A servo motor turns the forearm of a welding robot through a toothed belt. This is the large, driven pulley.

- Ratio 4.2 to 1 from a 20-tooth motor pulley. Belt HTD 3M, 9 mm wide.
- Distances from the free end of the driven shaft: belt at 7.5 to 16.5 mm; key, 2 × 2 × 14 mm, at 2 to 16 mm.
- The shaft is 12.01 mm, and its next bearing begins 32 mm from the end.
- The motor pulley has one flange, on the side toward the free end.
- Two other pulleys, 82 mm across, turn on an axis 83 mm away. Their rims leave free the zone from 6.8 to 18 mm.
- Torque 3.1 Nm peak, reversing; no play allowed on the shaft.
- Dry, closed case. 1,200 a year.

Ratio and belt give 84 teeth, 79.45 mm across. At 3.1 Nm the belt pulls only about 80 N, so 6061-T6 is strong enough and keeps the driven inertia low. The pulley is turned, its grooves milled and its keyway broached.

The rim is 10 mm wide for the 9 mm belt, and 8.9 mm of it is toothed. It has a single 0.8 mm flange of 82 mm, on the side away from the free end. The motor pulley's flange guards the other side, so the belt is held between the two. Next to the flange a groove 1.1 mm wide goes down to 76.45 mm, just below the tooth roots, so the cutter can run out before it touches the flange.

A 24 mm hub on the free-end side brings the bore to 17.8 mm, enough to cover the whole key while the rim stays inside its zone. The 12.03 mm bore leaves 0.02 mm for retaining compound, which takes out the key's play.

The model, in FreeCAD:

```python
"""Pulley. Z runs along the axis toward the free end of the shaft, which lies at z = 17; z = 0 is the flange's face toward the belt."""

import math
import FreeCAD as App
import Part
from FreeCAD import Vector

lead_in = 0.5  # edges that lead into a mate are chamfered
small_key_width = 2
small_key_sunk = 1.1
small_keyway_width = 2.02

pulley_teeth = 84
pulley_diameter = 79.45
pulley_width = 10
pulley_relief = 1.1
pulley_groove = (1.9, 1.25, 0.3)  # width, depth, radius at the tips
pulley_outside = [
    (82 / 2, -0.8),
    (82 / 2, 0),
    ((pulley_diameter - 3) / 2, 0),
    ((pulley_diameter - 3) / 2, pulley_relief),
    (pulley_diameter / 2, pulley_relief),
    (pulley_diameter / 2, pulley_width),
    (24 / 2, pulley_width),
    (24 / 2, 17 - lead_in),
    (24 / 2 - lead_in, 17),
]  # its flange faces that of the motor's pulley
pulley_bore = 12.03


def spun(line):
    """The solid that a closed (r, z) line makes around the axis."""
    points = [Vector(r, 0, z) for r, z in line]
    face = Part.Face(Part.makePolygon(points + points[:1]))
    return face.revolve(Vector(0, 0, 0), Vector(0, 0, 1), 360)


def belt_groove(diameter):
    """The groove on +X of a pulley: a round root, and a radius at each tip."""
    (width, depth, radius), rim = pulley_groove, diameter / 2
    x, y = rim - depth + width / 2, width / 2
    bend = radius * math.sqrt(0.5)
    root = [Vector(x, y, 0), Vector(x - width / 2, 0, 0), Vector(x, -y, 0)]
    tips = [Vector(x + radius, y + radius, 0), Vector(x + radius, -y - radius, 0)]
    outer = [Vector(rim + 1, -y - radius, 0), Vector(rim + 1, y + radius, 0)]
    return Part.Face(Part.Wire([
        Part.Arc(tips[0], Vector(x + bend, y + radius - bend, 0), root[0]).toShape(),
        Part.Arc(*root).toShape(),
        Part.Arc(root[2], Vector(x + bend, -y - radius + bend, 0), tips[1]).toShape(),
        Part.LineSegment(tips[1], outer[0]).toShape(),
        Part.LineSegment(outer[0], outer[1]).toShape(),
        Part.LineSegment(outer[1], tips[0]).toShape(),
    ]))


def cut_grooves(shape, diameter, count):
    # from within the relief to beyond the end of the teeth
    z0, z1 = pulley_relief / 2, pulley_width + 1
    groove = belt_groove(diameter).translated(Vector(0, 0, z0)).extrude(Vector(0, 0, z1 - z0))
    return shape.cut([groove.rotated(Vector(0, 0, 0), Vector(0, 0, 1), 360 * k / count) for k in range(count)])


def keyway_top(bore):
    return round(bore / 2 + small_key_width - small_key_sunk + 0.2, 1)


def keyway(bore):
    return Part.makeBox(keyway_top(bore), small_keyway_width, 40, Vector(0, -small_keyway_width / 2, -10))


def pulley_bore_line(bore):
    z0, z1 = pulley_outside[0][1], pulley_outside[-1][1]
    return [(bore / 2 + lead_in, z0), (bore / 2, z0 + lead_in), (bore / 2, z1 - lead_in), (bore / 2 + lead_in, z1)]


bore = pulley_bore

part = spun(pulley_outside + pulley_bore_line(bore)[::-1])
part = part.cut(keyway(bore))
part = cut_grooves(part, pulley_diameter, pulley_teeth)

result = part
Part.show(result)
```
